- Last-resort energy absorber for a robot joint that runs past its limit; used once, then replaced.
- Stands on a flat machined seat of a casting, square to the blow. The seat has one M8 thread on the centre line.
- Carries a polyurethane pad, 60 mm in diameter and 18 mm high, whose steel back lies 96 mm from the seat. One M8 × 110 screw passes through pad and absorber into the seat.
- Must take 7 kJ along its axis. The casting behind it should see about 130 kN while it works.
- Indoor factory air, 0 to 55 °C.
- 1,600 a year.

Seven kilojoules at 130 kN needs 54 mm of crushing, more than half the standing length. A steel tube that folds like a concertina can give that, so I turn one from soft S235 bar, which folds without cracking.

It is 60 mm outside, to match the pad, with a 3.5 mm wall. The section is 621 mm², which yields at 146 kN. I estimate a mean folding force of 130 kN; over 62 mm that absorbs 8 kJ. To be tested, with the screw that buckles inside.

A groove 1 mm deep, 70 mm from the seat, cuts the section to 436 mm². It yields there at 102 kN, so the first fold starts at a known place before the full wall gives way.

The pad's end is closed by a 10 mm head with a 9 mm hole, which backs the pad and takes the screw's clamping. The other end is open. Powder coating keeps rust off a part that may wait for years.

The model, in CadQuery:

```python
"""Crash tube."""

import cadquery as cq

CLEARANCE = {3: 3.4, 4: 4.5, 5: 5.5, 6: 6.6, 8: 9, 10: 11, 12: 13.5, 16: 17.5, 20: 22, 24: 26}
CRASH_TUBE = dict(d=60, wall=3.5, length=96, head=10, groove_z=70, groove_r=6, groove_depth=1)
CRASH_PAD = dict(m=8)


def fold_groove(d, z):
    r = CRASH_TUBE["groove_r"]
    return (
        cq.Workplane("XZ")
        .moveTo(d / 2 + r - CRASH_TUBE["groove_depth"], z)
        .circle(r)
        .revolve(360, (0, 0, 0), (0, 1, 0))
    )


c = CRASH_TUBE
cavity = cq.Workplane("XY").circle(c["d"] / 2 - c["wall"]).extrude(c["length"] - c["head"])
tube = (
    cq.Workplane("XY")
    .circle(c["d"] / 2)
    .circle(CLEARANCE[CRASH_PAD["m"]] / 2)
    .extrude(c["length"])
    .cut(cavity)
    .cut(fold_groove(c["d"], c["groove_z"]))
)

result = tube
```
